- Central carrier of a bottle capping head; turns at up to 1,200 rpm, hosed down daily. 300 a year.
- Datum: head axis; height 0 at the pivots' lower thrust faces, 42 mm at the upper ones.
- Three upright pivots at radius 31.5 mm, 120° apart. Each runs in two bushes, 14 mm outside and 12 mm long, flush with heights 0 and 42. Each needs grease from an M6 nipple.
- A 14 mm drive spigot with a 4 mm key enters from above. A 19 mm flange clamps from below at height 31.
- On the axis, a 19 mm stem rises to height 28 and a 35.5 mm block to height 5.
- Beside each pivot a spring plunger in a 9 mm bush points level at height 36.5, 11.5 mm off the axis. It meets a lever tab that hangs to height 36 and swings between the pivots.
- Round each pivot, above height 42, lies a return spring of 1.5 mm wire. Its foot stands 5.1 mm deep in the upper face, 8.2 mm inward of the pivot's centre and 7.7 mm to the side away from the nipple.
- Load per pivot: 245 N radial, up to 47 mm below height 0.

The pivots need metal at three places and the tabs need air between them, so the plan is three wings with a leg under each. Cut from solid, most of the blank would be chips; at 300 a year I cast it in 304 by lost wax, which also stands daily washing. The casting carries 1 mm of stock on its outside and end faces, and its rounded corners have radii of 1.2 to 4 mm.

The outside is machined to 80 mm. Each leg starts 23 mm from the axis, which clears the rising block and leaves 1.5 mm of metal inside and outside the 14 mm bush bore. Bushes at both ends of the 42 mm height stand 30 mm apart between centres, so 245 N at 47 mm below gives about 680 N on the lower one.

A hub bored 20 mm clears the stem and ends in the clamping floor at height 31. A 2.5 mm drilling leads grease from each nipple to the gap between two bushes.

The model, in build123d:

```python
"""Body."""

from math import acos, atan2, cos, degrees, hypot, radians, sin, tan
from build123d import *

EDGE, FINE_EDGE = 0.5, 0.3
SLIP = 0.02
DRILL_POINT = 0.3  # length of a 118 degree point per mm of diameter
PIVOT_R = 31.5
BODY_Z, BODY_D, BODY_H = 45, 80, 42
LEG_H, LEG_INSIDE = 23.5, 23
WING_BACK, WING_FRONT, WING_LEAN = 20, 8, 5
HUB_D, HUB_H = 25, 7
BEVEL_R, BEVEL_AT, BEVEL_EDGE = 25, -60, 1.2  # the type-number facet on the first wing
CAST_R, CAST_EDGE, NOSE_R, HEEL_R = 3, 2.5, 4, 1.5
CAST_STOCK, CAST_HOLE = 1, 10
SPIGOT_D, HUB_BORE, HUB_FLOOR_Z = 14, 20, 76
KEY_W = 4
KEYWAY_TO = 8.8
KEY_AT = -58
GUIDE_HOLE, GUIDE_THREAD, GUIDE_DEPTH = (31.5, -14.5), 4, 6  # empty, for a bottle guide
NIPPLE_X, NIPPLE_Z, NIPPLE_THREAD = 28, 72.5, 6  # DIN 71412 A M6
NIPPLE_DEPTH, GREASE_D = 6.5, 2.5
BUSH_D = 14
LEVER_R = 9
LEVER_SET = 14
TAIL_T = 8
WIRE_D = 1.5
COIL_R = 8.8
COIL_TURNS = 1.65
HOOK_Y = 15
FOOT_L = 7
FOOT_H = 6
FOOT_HOLE = 1.8
PLUNGER_X = 11.5
PLUNGER_Z = 81.5
PLUNGER_BUSH_D = 9
PLUNGER_OUT = 16
PLUNGER_L = 25
PLUNGER_BORE = 4.5
PLUNGER_SEAT_L = 10.5
POCKET_D, POCKET_L, PLUNGER_TRAVEL = 7.1, 22, 9.5
POCKET_STEPS = [(PLUNGER_BUSH_D, PLUNGER_SEAT_L), (POCKET_D, PLUNGER_L - PLUNGER_OUT + PLUNGER_TRAVEL), (PLUNGER_BORE, POCKET_L)]
STANDING = (Align.CENTER, Align.CENTER, Align.MIN)
HANGING = (Align.CENTER, Align.CENTER, Align.MAX)


def turned(x, y, angle):
    """The point (x, y) turned about the origin."""
    a = radians(angle)
    return (x * cos(a) - y * sin(a), x * sin(a) + y * cos(a))


def touch_angle(point, radius, side):
    """Where a line from the point touches a circle about the origin."""
    return degrees(atan2(point[1], point[0]) + side * acos(radius / hypot(*point)))


def facing(angle, out, z, aside=0):
    """A place whose z axis points level and outward at that angle, with its y axis up."""
    return Rot(0, 0, angle) * Plane((out, aside, z), x_dir=(0, 1, 0), z_dir=(1, 0, 0)).location


def rims(piece, *circles, base=0):
    """The round edges about the z axis at each (diameter, z)."""
    return [e for e in piece.edges().filter_by(GeomType.CIRCLE) for d, z in circles
            if abs(e.radius - d / 2) < 1e-3 and (e.arc_center - Vector(0, 0, z - base)).length < 1e-3]


def corners(sketch, *points):
    """The sketch's corners nearest to the points."""
    return [sketch.vertices().sort_by_distance((*p, 0))[0] for p in points]


HOOK = (LEVER_R - TAIL_T - WIRE_D / 2, HOOK_Y)
COIL_END = touch_angle(HOOK, COIL_R, -1)
COIL_START = COIL_END - 360 * COIL_TURNS
FOOT = turned(COIL_R, -FOOT_L, COIL_START)
FOOT_IN_BODY = (PIVOT_R + turned(*FOOT, LEVER_SET)[0], turned(*FOOT, LEVER_SET)[1])


def make_body_casting():
    rim, top = BODY_D / 2 + CAST_STOCK, BODY_H + CAST_STOCK
    front = WING_FRONT + rim * tan(radians(WING_LEAN))
    thirds = (0, 120, 240)
    with BuildPart() as room:
        with BuildSketch(Plane.XY.offset(LEG_H)):
            RegularPolygon(LEG_INSIDE, 3, major_radius=False, rotation=60)
        extrude(amount=-BODY_H)
        fillet(room.edges().group_by(Axis.Z)[-1], CAST_R)
    with BuildPart() as casting:
        with BuildSketch(Plane.XY.offset(-CAST_STOCK)) as plan:
            with PolarLocations(0, 3):
                Polygon((-WING_FRONT, -WING_BACK), (rim, -WING_BACK), (rim, front), (0, WING_FRONT), (0, 0), align=None)
            Circle(rim, mode=Mode.INTERSECT)
            fillet(corners(plan, *(turned(rim, front, a) for a in thirds)), NOSE_R)
            fillet(corners(plan, *(turned(rim, -WING_BACK, a) for a in thirds)), HEEL_R)
            fillet(corners(plan, *(turned(0, -WING_BACK, a) for a in thirds)), CAST_R)
        extrude(amount=top + CAST_STOCK)
        add(room.part, mode=Mode.SUBTRACT)
        arches = [e for e in casting.edges(Select.NEW) if e.center().Z > 0]
        fillet(arches, CAST_EDGE)
        with Locations((0, 0, LEG_H)):
            Cylinder(HUB_D / 2, HUB_H + CAST_STOCK, align=HANGING)
        fillet(rims(casting, (HUB_D, LEG_H)), HEEL_R)
        Hole(CAST_HOLE / 2)
        with Locations(Rot(0, 0, BEVEL_AT) * Pos(BEVEL_R, 0, BODY_H) * Rot(0, 45, 0)):
            Box(BODY_D / 2, BODY_D / 2, WING_BACK, align=(Align.CENTER, Align.MIN, Align.MIN), mode=Mode.SUBTRACT)
        fillet(casting.edges(Select.NEW).filter_by(Plane.XZ).sort_by(Axis.Y)[0], BEVEL_EDGE)
    return casting.part


casting = make_body_casting()
with BuildPart() as body:
    add(casting)
    Cylinder(BODY_D / 2, BODY_H, rotation=(0, 0, 60), align=STANDING, mode=Mode.INTERSECT)
    Cylinder(HUB_D / 2 + 1, LEG_H - HUB_H, align=STANDING, mode=Mode.SUBTRACT)
    Cylinder(HUB_BORE / 2, HUB_FLOOR_Z - BODY_Z, align=STANDING, mode=Mode.SUBTRACT)
    chamfer(rims(body, (HUB_BORE, LEG_H - HUB_H)), EDGE)
    with Locations((0, 0, BODY_H)):
        CounterSinkHole(SPIGOT_D / 2, SPIGOT_D / 2 + EDGE, counter_sink_angle=90)
    with Locations(facing(KEY_AT, 0, BODY_H / 2)):
        Box(KEY_W + SLIP, BODY_H, KEYWAY_TO, align=STANDING, mode=Mode.SUBTRACT)
    with PolarLocations(0, 3):
        with Locations(Pos(PIVOT_R, 0, BODY_H), Pos(PIVOT_R, 0, 0) * Rot(180, 0, 0)):
            CounterSinkHole(BUSH_D / 2, BUSH_D / 2 + FINE_EDGE, counter_sink_angle=90)
        with Locations((*FOOT_IN_BODY, BODY_H)):
            CounterSinkHole(FOOT_HOLE / 2, FOOT_HOLE / 2 + EDGE, FOOT_H, 90)
        with Locations(GUIDE_HOLE):
            Cylinder(GUIDE_THREAD / 2, GUIDE_DEPTH, align=STANDING, mode=Mode.SUBTRACT)
        with Locations(facing(-90, WING_BACK, PLUNGER_Z - BODY_Z, PLUNGER_X)):
            Cone(PLUNGER_BUSH_D / 2, PLUNGER_BUSH_D / 2 + FINE_EDGE, FINE_EDGE, align=HANGING, mode=Mode.SUBTRACT)
            for d, depth in POCKET_STEPS:
                Cylinder(d / 2, depth, align=HANGING, mode=Mode.SUBTRACT)
                with Locations((0, 0, -depth)):
                    Cone(0, d / 2, DRILL_POINT * d, align=HANGING, mode=Mode.SUBTRACT)
        with Locations(facing(-90, WING_BACK, NIPPLE_Z - BODY_Z, NIPPLE_X)):
            Cylinder(NIPPLE_THREAD / 2, NIPPLE_DEPTH, align=HANGING, mode=Mode.SUBTRACT)
            Cylinder(GREASE_D / 2, WING_BACK, align=HANGING, mode=Mode.SUBTRACT)

result = body.part
```
